This is the outermost left strip of a toboggan's deck, seen from the front. It slides on the snow and curls up and back at the front. The datum is the deck's top face, directly below the curl's axis.

- Eight crossbars lie on top, centred 113 mm and 314 mm behind the datum, then every 232 mm to 1,706 mm. The deck ends at 1,739 mm.
- Each bar takes two countersunk screws from below, 12.7 mm each side of the strip's centreline: 4.2 × 19 mm, 8.4 mm head, pilots 13.5 mm deep.
- A nose bar fits inside the curl at 83.65 mm radius, 82 degrees round, with one such screw on the centreline.
- Beyond 207 degrees the tip runs straight. Strips 28.5 mm wide clamp it, centred 56.75 mm along. An M5 bolt passes there, 4 mm inboard of the centreline.
- Chains from the tip to the foremost crossbar hold the curl at 207 degrees. The strip leaves the form 5 degrees more open, so that its spring keeps them taut.
- Strips lie at 52 mm pitch and swell in the wet.
- Load: 300 N midway between bars.
- Heads must not drag.
- 3,000 a year.

Hard maple, planed, steam-bent on a form and drilled afterwards, so that the holes land true to the finished curl. The program draws the curl as the chains hold it, at 207 degrees; off the form it must measure 202. It is then stained and varnished.

Thickness is settled by the knee load. At 50.8 × 6.35 mm the stress is 300 × 232 / 4 / 341 mm³ = 51 MPa, under the 65 MPa or so at which wet maple breaks on average; 5 mm would give 82 MPa. The margin is thin, so samples must prove it. The inside bend radius is only 13 thicknesses, so a steel strap must back the outer face during bending.

The 50.8 mm width leaves a 1.2 mm seam at the 52 mm pitch, enough for about seven points of moisture. The long edges are rounded by 0.5 mm.

Screw holes are 4.5 mm, with 90 degree countersinks 8.8 mm wide, which sink the 8.4 mm heads by 0.2 mm. The bolt hole is 5.3 mm. The straight tip is 71 mm long, so it ends flush with the clamping strips.

CAD program (OpenSCAD, mm):

```openscad
/*
Left edge slat, as fitted.

The origin is on the sliding face, 6.35 mm below the datum, on the strip's centreline; x points inboard, y to the tail, z up.
*/

$fn = 96;
eps = 0.01;

LENGTH = 1829;
SIDES = [-1, 1];
SLAT_W = 50.8;
SLAT_T = 6.35;
SLAT_EDGE = 0.5;
SLAT_GAP = 1.2;  // room to swell in the wet
CURL_R = 90;  // outside radius
CURL = 207;  // degrees
TIP = 71;  // straight beyond the curl
TAIL = LENGTH - CURL_R;
FRONT_BAR_Y = 113;
FIRST_BAR_Y = 314;
BAR_PITCH = 232;
BAR_Y = [for (i = [0:6]) FIRST_BAR_Y + i * BAR_PITCH];
ROPE_X = 3 * (SLAT_W + SLAT_GAP);
NOSE_AT = 82;  // degrees round the curl
SCREW_HEAD = 8.4;
SCREW_SUNK = 0.2;
CLEAR_D = 4.5;
SINK_D = SCREW_HEAD + 2 * SCREW_SUNK;
BESIDE_NOTCH = SLAT_W / 4;  // from the centreline to each crossbar screw; a rope runs between them, through notches in the bars
CAP_W = 28.5;
RING_X = 152;
BOLT_HOLE = 5.3;

// The plane on the slat's outer face, so far round the curl; y points on toward the tip, z out of the wood.
module on_slat(angle) {
    translate([0, 0, CURL_R])
        rotate([180 - angle, 0, 0])
            translate([0, 0, CURL_R])
                children();
}

module profile() {
    offset(r = SLAT_EDGE, $fn = 32)
        offset(delta = -SLAT_EDGE)
            square([SLAT_W, SLAT_T], center = true);
}

// A straight length under the outer face, between two places along y.
module straight(start, end) {
    translate([0, start, -SLAT_T / 2])
        rotate([-90, 0, 0])
            linear_extrude(end - start)
                profile();
}

module slat() {
    on_slat(0) straight(-TAIL, eps);

    translate([0, 0, CURL_R])
        rotate([0, 90, 180])
            rotate_extrude(angle = CURL, $fn = 360)
                translate([CURL_R - SLAT_T / 2, 0])
                    rotate(90)
                        profile();

    on_slat(CURL) straight(-eps, TIP);
}

module hole(d) {
    translate([0, 0, -SLAT_T - 1])
        cylinder(h = SLAT_T + 1 + eps, d = d);
}

module csk_hole() {
    hole(CLEAR_D);
    // 90 degree countersink
    translate([0, 0, -SINK_D / 2])
        cylinder(h = SINK_D / 2 + eps, r1 = 0, r2 = SINK_D / 2 + eps);
}

difference() {
    slat();

    // screws to the nose bar, then to each crossbar
    on_slat(NOSE_AT) csk_hole();
    on_slat(0)
        for (y = concat([FRONT_BAR_Y], BAR_Y), way = SIDES)
            translate([way * BESIDE_NOTCH, -y, 0])
                csk_hole();

    // M5 bolt, on the middle line of the clamping strips
    on_slat(CURL)
        translate([ROPE_X - RING_X, TIP - CAP_W / 2, 0])
            hole(BOLT_HOLE);
}
```
